Just behind a car's turbine, the exhaust has to turn 39° within a short space, and this piece does it. Take the centre of its inlet end as datum, Z along the incoming flow and X towards the turn. The inlet enters a socket 100.8 mm in diameter and 3 mm deep, beyond which the bore is 95 mm. The outlet meets a tube of 100 mm outside diameter and 97 mm bore, centred at X 29.4, Z 77.5. An oxygen sensor's boss, 27 mm across, sits on the skin at (−32.6, −14.6, 69.3) and points along (−0.87, −0.29, 0.40); the sensor is tightened to 45 N m and needs an 18 mm port, threaded M18 × 1.5. Gas is at 815 °C and 0.7 bar, and no step above 1 mm may face it. Yearly need: 1,500.

Between these two ends the largest bend radius that fits is about 116 mm, so the usual 1.5 diameters (150 mm) is out. I use 115 mm, with a straight of 0.5 mm before the bend and 6 mm after it.

The piece is one mandrel bend in 100 mm stainless steel 304 tube, which avoids the seams of a segmented elbow. At 1.15 diameters the outside thins to roughly 115/165 of the starting wall. A 2.5 mm wall keeps about 1.74 mm there, where the sensor boss is welded; 1.5 mm would leave 1.05 mm. The thicker wall also resists wrinkles on the inside, though the first bends still need a trial.

The 95 mm bore matches the socket's and opens into the 97 mm tube, so the nominal bore has no ledge facing the gas. Ends are cut square and sized after bending. The 18 mm port is drilled and tapped through the boss once that is welded on, so the two line up.

The part in CadQuery (millimetres):

```python
"""Elbow."""

import math

import cadquery as cq

TUBE_D = 100
TUBE_R = TUBE_D / 2
ELBOW_R = 115
ELBOW_ANGLE = 39
ELBOW_LEAD, ELBOW_TAIL = 0.5, 6
ELBOW_WALL = 2.5  # thicker than the 1.5 mm tube at the outlet, against wrinkles inside so tight a bend and thinning outside it
ELBOW_BORE = TUBE_D - 2 * ELBOW_WALL
THREAD_D = 18
BUNG_H = 11
FRONT_PORT_ANGLE, FRONT_PORT_TURN = 25, 17  # along the elbow, and round it from the outside of the bend


def bent(radius, angle):
    """The section that lies so far round a bend which starts along Z and turns toward X."""
    return (
        cq.Location((radius, 0, 0))
        * cq.Location((0, 0, 0), (0, 1, 0), angle)
        * cq.Location((-radius, 0, 0))
    )


def on_tube(along, clock):
    """A place on a tube's skin, with X pointing out of it."""
    return cq.Location((0, 0, along), (0, 0, 1), -clock) * cq.Location((TUBE_R, 0, 0))


FRONT_PORT = (
    cq.Location((0, 0, ELBOW_LEAD))
    * bent(ELBOW_R, FRONT_PORT_ANGLE)
    * on_tube(0, 180 - FRONT_PORT_TURN)
    * cq.Location((0, 0, 0), (0, 1, 0), 90)
)


def elbow_path():
    angle = math.radians(ELBOW_ANGLE)
    return (
        cq.Workplane("XZ")
        .lineTo(0, ELBOW_LEAD)
        .tangentArcPoint((ELBOW_R * (1 - math.cos(angle)), ELBOW_R * math.sin(angle)))
        .polarLine(ELBOW_TAIL, 90 - ELBOW_ANGLE)
    )


elbow = (
    cq.Workplane("XY")
    .circle(TUBE_R)
    .circle(ELBOW_BORE / 2)
    .sweep(elbow_path())
)
front_hole = cq.Workplane(cq.Plane(FRONT_PORT)).circle(THREAD_D / 2).extrude(-BUNG_H)

result = elbow.cut(front_hole)
```
